- Joins an action camera to a 3 mm metal shelf on the front of an inspection robot.
- Datum: centre of the foot on the shelf; x across, y along the robot, z up, in mm.
- The shelf has four 3.4 holes at (±16, ±9), open from both sides.
- The camera's frame ends in two fingers, 3 thick, with middles at x ±3.1 and a tip radius of 7. An M5 screw along x clamps them at z 12.
- Users set the camera's pitch by hand at that screw.
- Camera and frame weigh 106 g, with their middle 33.5 above the screw. A carrying jerk of 3 g loads them with 3.1 N in any direction.
- Rain, mud and daylight.
- Twelve a year.

Three fingers have to close on the camera's two when the screw is tightened. Mine are 2.9 mm thick at 6.2 mm pitch, so the gaps are 3.3 mm: 0.15 mm on each side of the camera's fingers. They slide in by hand, and the screw closes the rest.

Such fingers break first where they meet the base if printed layers lie across them. Powder-printed PA12 bonds well in all directions and bends a little before it breaks. Sideways, 3.1 N acts 42.5 mm above the base: 132 N mm on three roots of 20 mm³ each, or about 2 MPa.

The base is 42 × 26 × 3 mm. Its four holes stand far enough from the fingers for nuts on top, so the plastic needs no threads. The finger ends have the same 7 mm radius as the camera's, whose tips clear the base by 2 mm as the frame pitches.

CAD program (CadQuery, mm):

```python
"""Camera foot."""

import cadquery as cq

CLEAR = {2: 2.4, 2.5: 2.9, 3: 3.4, 4: 4.5, 5: 5.5, 6: 6.6}
FOOT_W = 42
FOOT_L = 26
FOOT_T = 3
FOOT_FINGER_T = 2.9
FOOT_HOLES = [(x, y) for x in (-16, 16) for y in (-9, 9)]
FINGER_PITCH = 6.2
FINGER_R = 7
FINGER_Z = 12


def fingers(places, thickness, root):
    """Fingers of the mount, round about x at z = FINGER_Z and square at z = root."""
    finger = (
        cq.Workplane("YZ")
        .moveTo(-FINGER_R, root)
        .lineTo(-FINGER_R, FINGER_Z)
        .threePointArc((0, FINGER_Z + FINGER_R), (FINGER_R, FINGER_Z))
        .lineTo(FINGER_R, root)
        .close()
        .moveTo(0, FINGER_Z)
        .circle(CLEAR[5] / 2)
        .extrude(thickness / 2, both=True)
    )
    comb = cq.Workplane()
    for x in places:
        comb = comb.add(finger.translate((x, 0, 0)))
    return comb.combine()


foot = (
    cq.Workplane()
    .box(FOOT_W, FOOT_L, FOOT_T, centered=(True, True, False))
    .edges("|Z")
    .fillet(3)
    .faces(">Z")
    .workplane()
    .pushPoints(FOOT_HOLES)
    .hole(CLEAR[3])
    .union(fingers((-FINGER_PITCH, 0, FINGER_PITCH), FOOT_FINGER_T, FOOT_T))
)

result = foot
```
